The highest shelf of a clean-room robot's welded rack takes 10 kg of goods and a control console of about 2 kg. From the shelf's centre, x forward, four 26.9 mm tube posts come up from below at (±354, ±224) mm, and 18 mm square tubes join them across each end. Between these tubes a hat section of 1.2 mm sheet, 94 mm wide over its brims, 16 mm high and 690 mm long, is welded lengthwise under the shelf's middle. The console is screwed on from below with M5 at x = 230 and 330, y = ±97, and its cables come up at (290, ±72) through 18 mm bushings. An emergency stop for a 22.3 mm panel hole belongs in the rear left corner; its contacts reach 19 mm below the surface and should be out of sight. The whole may take 850 x 550 mm. It is wiped daily with alcohol, touched by gloved hands, and made 200 times a year.

Gloves and wipes catch on raw edges, and alcohol finds every chip in a coating, so I use bare 304, brushed and passivated. At 1.2 mm the sheet is light. Four folded edges stiffen its rim, but not its wide middle, which needs the hat section welded under it.

The tray is 760 x 500 mm with 26 mm corner radii centred on the posts. The edges turn down 20 mm, which hides both the 18 mm cross tubes and the stop's 19 mm deep contacts. They end short of the round corners, with reliefs at the bends, because a press brake can't fold round a corner; separate rolled strips close these.

The posts end under the sheet, so the top has no holes for them with welds to clean. It is pierced only for the console's screws, its two cable ports and the stop at (-310, 180). The console's holes are 6.5 mm for M5, since they must match nuts across several bends. Cut edges that a hand can reach are broken by 0.2 mm.

CAD program (build123d, mm):

```python
"""Top shelf."""

import math
from build123d import *

EDGE_BREAK, EDGE_OPEN = 0.2, 30  # the break on its cut edges; shorter ones lie in reliefs and at the ends of flanges, where no hand gets
SQUARE_HOLES = (3, 9.5)  # holes of these sizes take screws, dowels and clinch parts, and keep their edge
RACK_L, RACK_W, RACK_R = 760, 500, 26
SHELF_EDGE = 20
SHELF_T = 1.2
POST_X, POST_Y = RACK_L / 2 - RACK_R, RACK_W / 2 - RACK_R
STOP_AT = (-310, 180)  # rear stop button, on the top shelf's left corner
CONSOLE_FEET = [(x, side * 97) for x in (230, 330) for side in (-1, 1)]
CONSOLE_PORT, CONSOLE_PORT_D = (290, 72), 18  # cable holes in the top shelf
STOP_HOLE = 22.3  # IEC 60947-5-1 panel hole
SLACK = {3: 4.2, 4: 5.5, 5: 6.5, 6: 7.5}  # where the mating holes lie across bends or welds


def pair(at, half):
    """Two spots, half to each side of at along y."""
    return [(at[0], at[1] + side * half) for side in (-1, 1)]


def folded(points, t, r):
    """The section of a bent sheet t thick: its middle line runs through the points, and its bends have the inner radius r."""
    with BuildSketch() as section:
        with BuildLine():
            FilletPolyline(*points, radius=r + t / 2)
        trace(line_width=t)
    return section.sketch


def circles(*groups):
    """A sketch of round holes; each group is a diameter and its spots."""
    with BuildSketch() as holes:
        for d, where in groups:
            with Locations(*where):
                Circle(d / 2)
    return holes.sketch


def shelf_with(holes):
    """A shelf with its top on z = 0: four turned-down edges, and round corners that the corner strips close."""
    t, bend = SHELF_T, 2 * SHELF_T
    with BuildPart() as shelf:
        with BuildSketch():
            RectangleRounded(RACK_L, RACK_W, RACK_R)
            for l, w, way in ((POST_X, RACK_W, 0), (POST_Y, RACK_L, 90)):  # a relief at each end of each bend
                with PolarLocations(w / 2, 2, way + 90):
                    Rectangle(2 * (bend + t), 2 * (l + t), mode=Mode.SUBTRACT)
            Rectangle(RACK_L - 2 * bend, 2 * POST_Y)
            Rectangle(2 * POST_X, RACK_W - 2 * bend)
        extrude(amount=-t)
        for plane, across, along in ((Plane.YZ, RACK_W, POST_X), (Plane.XZ, RACK_L, POST_Y)):
            half = across / 2 - t / 2
            extrude(plane * folded([(-half, -SHELF_EDGE), (-half, -t / 2), (half, -t / 2), (half, -SHELF_EDGE)], t, t), amount=along, both=True)
        extrude(holes, amount=-t, mode=Mode.SUBTRACT)
    return shelf.part


def top_shelf_as_cut():
    return shelf_with(circles((SLACK[5], CONSOLE_FEET), (CONSOLE_PORT_D, pair((CONSOLE_PORT[0], 0), CONSOLE_PORT[1])), (STOP_HOLE, [STOP_AT])))


blank = top_shelf_as_cut()
t = SHELF_T
shortest = EDGE_OPEN
closed = ()

with BuildPart() as sheet:
    add(blank)
    holes = [wire for face in sheet.faces() for wire in face.inner_wires()]
    openings = [edge for wire in holes if not SQUARE_HOLES[0] < wire.length / math.pi < SQUARE_HOLES[1] for edge in wire.edges()]
    inner = [edge.center() for edge in (*closed, *(edge for wire in holes for edge in wire.edges()))]
    rims = [face for face in sheet.faces() if 2 * face.area < t * face.outer_wire().length]
    outline = [edge for rim in rims for edge in rim.edges() if edge.length > shortest and edge.center() not in inner]
    chamfer(outline + openings, EDGE_BREAK)

result = sheet.part
```
